This is the left part of a two-part hollow lance that carries a spinning-disc atomizer under a drone's rear motor. The lance hangs on a fixed vertical tube of 17.8 mm, with a 4 mm cross hole that serves as datum; the rotor ends 11 mm above the hole near the axis and 5 mm above it from 32 mm out, a nut 24 mm across flats and 6 mm high starts 10 mm below it, and the tube, which has a 14 mm bore and an M18 x 1 thread from 6 mm below the hole, ends at 20 mm. The atomizer's motor, 35 mm across and 28 mm high, stands upright with its axis 66 mm toward the aircraft and its underside 217 mm below the datum; it has an M3 thread 9.5 mm to each side of its axis, and its 6 mm feed duct passes down 20.6 mm from the axis, on the side toward the aircraft. An 8 mm hose, a 5 mm cable and a valve of 18 x 22 mm must fit inside. The lance weighs 0.4 kg complete, sees 3 g, and resists 0.4 N m of motor torque. It is soaked in pesticide daily. 40,000 left parts are needed a year.

Both axes lie in one upright plane, so I split the lance there. Each part is then an open shell that a simple mould can form, and hose, cable, valve and motor are laid in before it closes. PA6-GF30 with 2 mm walls is stiff enough for 0.4 kg.

The neck's bore is 17.74 mm, slightly under the tube's 17.8 mm, so that the screws make it grip. This alone would not be sure: a moulded bore of this size varies by about 0.1 mm and grows a little more when soaked, which is over the 0.06 mm of squeeze, so the halves could meet before they grip. The parting face is therefore cut back by 0.2 mm from the top to the foot of the nut's collar, the two upper ears included. That makes 0.26 mm of squeeze, and leaves 0.16 mm for the growth when the bore is 0.1 mm wide of its size. With relief at the neck alone, the halves would still meet at the collar, just below these ears, and hold the neck open. A moulded peg enters the cross hole: the motor's 0.4 N m, and at most 0.8 N m from 3 g sideways on 0.4 kg up to 66 mm off the tube's axis, make 150 N at about 8 mm, shared with the opposite peg; 75 N on a 4 mm peg is only 6 MPa. The nut sits in a wider collar and backs up the grip.

A 29 mm round leg leads from a rounded knee at 79 mm below the datum to a 52 mm housing for the motor. Ribs inside hold the tube's end, nut, valve and motor. Four ears take the closing screws, and one drilled hole underneath takes a screw into the motor.

The part in CadQuery (millimetres):

```python
"""Lance left. The halves clamp the fixed tube (the adapter), with a peg in its cross hole; ribs hold its nut, the valve and the motor.
The origin is on the tube's axis, 143 mm above the cross hole; z is up, x points away from the aircraft, and this half lies toward -y."""

from math import atan2, cos, radians, sin, tan
import cadquery as cq

DRAFT = 0.6
LEAN = tan(radians(DRAFT))
ADAPTER_D = 18
ADAPTER_BORE = 14
ADAPTER_Z = 33
ADAPTER_L = 130
LANCE_TOP, LANCE_KNEE, LANCE_D, LANCE_WALL, LANCE_NUT = -137, -222, 29, 2, -153
ATOMIZER_X = -66
ATOMIZER_Z = -362
ATOMIZER_D = 52
LANCE_FOOT, LANCE_PEG, PEG_D = (ATOMIZER_X + 3, 0, -308), -143, 4
LANCE_EARS = [(-16, -144), (16, -144), (ATOMIZER_X - 29, -340), (ATOMIZER_X + 29, -340)]


def spun(points, x=0.0):
    """Revolves a half section (r, z) about z."""
    return (
        cq.Workplane("YZ", origin=(x, 0, 0))
        .polyline([(0, points[0][1]), *points, (0, points[-1][1])])
        .close()
        .revolve(360, (0, 0), (0, 1))
    )


def between(z0, z1):
    """The space from z0 to z1, with draft on both ends."""
    rise = 40 * LEAN
    return (
        cq.Workplane("YZ", origin=(-120, 0, 0))
        .polyline([(-40, z0 + rise), (0, z0), (40, z0 + rise), (40, z1 - rise), (0, z1), (-40, z1 - rise)])
        .close()
        .extrude(180)
    )


def rib(at, x0, x1, z, depth):
    """A rib 1.6 mm thick at its edge, which widens toward the wall."""
    wider = 2 * (depth + 1) * LEAN
    return (
        at.center((x0 + x1) / 2, z)
        .workplane(offset=-1)
        .rect(x1 - x0, 1.6)
        .workplane(offset=depth + 1)
        .rect(x1 - x0 + wider, 1.6 + wider)
        .loft(ruled=True, combine=False)
    )


ADAPTER_SHANK = ADAPTER_D - 0.2
LANCE_BORE = ADAPTER_SHANK - 0.06


def lance_skin(inset=0.0):
    top, ledge, crown, r = LANCE_TOP - inset, LANCE_NUT + LANCE_WALL - inset + 12 * LEAN, -284 - inset, ATOMIZER_D / 2 - inset
    low = ATOMIZER_Z + inset - (7 + 3.5 * inset) * LEAN
    neck_r = LANCE_BORE / 2 + 2 * (LANCE_WALL - inset)

    turn = atan2(-LANCE_FOOT[0], LANCE_KNEE - LANCE_FOOT[2])
    bend = 30 * tan(turn / 2)
    path = (
        cq.Workplane("XZ")
        .moveTo(0, -175)
        .lineTo(0, LANCE_KNEE + bend)
        .tangentArcPoint((-bend * sin(turn), LANCE_KNEE - bend * cos(turn)), relative=False)
        .lineTo(LANCE_FOOT[0], LANCE_FOOT[2])
    )
    tube = (
        cq.Workplane(cq.Plane((0, 0, -175), (0, 1, 0), (0, 0, 1)))
        .circle(LANCE_D / 2 - inset)
        .sweep(path, transition="transformed")
    )

    # neck, collar and atomizer housing, with draft on their ends
    neck = spun([(neck_r, top + 1), (neck_r, -170)]).intersect(between(-180, top))
    collar = (
        spun([(18.5 - inset, ledge + 0.5), (18.5 - inset, -192), (13 - inset, -200)])
        .faces(">Z").edges().fillet(3 - inset)
        .intersect(between(-210, ledge))
    )
    housing = (
        spun([(21 - inset, crown + 0.5), (22 - inset, -318), (r, -324), (r, low - 0.5)], ATOMIZER_X)
        .faces(">Z").edges().fillet(12 - inset)
        .faces("<Z").edges().fillet(3.5 - inset)
        .intersect(between(low, crown))
    )
    return tube.union(neck).union(collar).union(housing)


ATOMIZER_MOTOR = (35, 28)
ATOMIZER_SCREW = 9.5
VALVE = (18, 22)
FEED_X = -20.6
FEED_D = 6

shaft_end = -ADAPTER_Z - ADAPTER_L
side = cq.Workplane("XZ")
atomizer = cq.Workplane("XZ", origin=(ATOMIZER_X, 0, ATOMIZER_Z))
# y runs up the lance's leg to its knee
slant = cq.Plane((0, 0, LANCE_KNEE), (LANCE_KNEE - LANCE_FOOT[2], 0, LANCE_FOOT[0]), (0, -1, 0))
valve = cq.Workplane(slant).center(-2.5, -55)

room = lance_skin(LANCE_WALL).cut(rib(atomizer, -14, 30, 18, 30))
for x, z in ((6, VALVE[1] / 2), (-5, -0.9), (-5, VALVE[1] + 0.9)):
    room = room.cut(rib(valve, -12, x, z, 15))
for x0, x1, z in ((-20, 20, shaft_end - 0.9), (-20, -12.15, LANCE_NUT - 4.4), (12.15, 20, LANCE_NUT - 4.4)):
    room = room.cut(rib(side, x0, x1, z, 30))

ear_outline = cq.Sketch().push(LANCE_EARS).rect(9, 9).reset().vertices().fillet(2.5)
ears = cq.Workplane("XZ").placeSketch(ear_outline).extrude(3, taper=1)
half = cq.Workplane("XZ").rect(2400, 2400).extrude(50)
body = lance_skin().union(ears).intersect(half).cut(room)

# seats of the tube and its nut
body = body.cut(spun([(LANCE_BORE / 2, LANCE_TOP + 1), (LANCE_BORE / 2, LANCE_TOP - 5)]))
body = body.cut(spun([(ADAPTER_D / 2 + 0.2, LANCE_PEG - 5), (ADAPTER_D / 2 + 0.2, LANCE_NUT - 1)]))
peg = (
    cq.Workplane("ZX", origin=(0, -LANCE_BORE / 2 - 1, LANCE_PEG))
    .circle((PEG_D - 0.05) / 2)
    .extrude(LANCE_BORE / 2 + 1 - ADAPTER_BORE / 2 - 0.1, taper=1)
)
body = body.union(peg)
body = body.cut(spun([(ADAPTER_BORE / 2, shaft_end + 1), (ADAPTER_BORE / 2, shaft_end - 3)]))

# seats of the motor and the valve
body = body.cut(spun([(ATOMIZER_MOTOR[0] / 2, ATOMIZER_Z + 10), (ATOMIZER_MOTOR[0] / 2, ATOMIZER_Z + 30)], ATOMIZER_X))
valve_seat = (
    cq.Workplane(cq.Plane(valve.plane.toWorldCoords((0, 2)), (0, 1, 0), valve.plane.yDir))
    .circle(VALVE[0] / 2)
    .extrude(VALVE[1] - 4)
)
body = body.cut(valve_seat)

# holes in the floor for the shaft, the feed and the motor's screw
floor = cq.Workplane("XY", origin=(ATOMIZER_X, 0, ATOMIZER_Z - 1))
for x, y, d in ((0, 0, 12), (FEED_X, 0, FEED_D + 0.2), (0, -ATOMIZER_SCREW, 3.4)):
    body = body.cut(floor.moveTo(x, y).circle(d / 2).extrude(6, combine=False))

body = body.cut(cq.Workplane("XZ").pushPoints(LANCE_EARS).circle(3.2 / 2).extrude(10))

# relief from the collar's foot up, so that the neck grips before the halves meet
relief = (
    cq.Workplane("XZ", origin=(0, 1, 0))
    .center(0, (LANCE_TOP + 1 - 200) / 2)
    .rect(60, LANCE_TOP + 1 + 200)
    .extrude(1.2)
)
result = body.cut(relief)
```
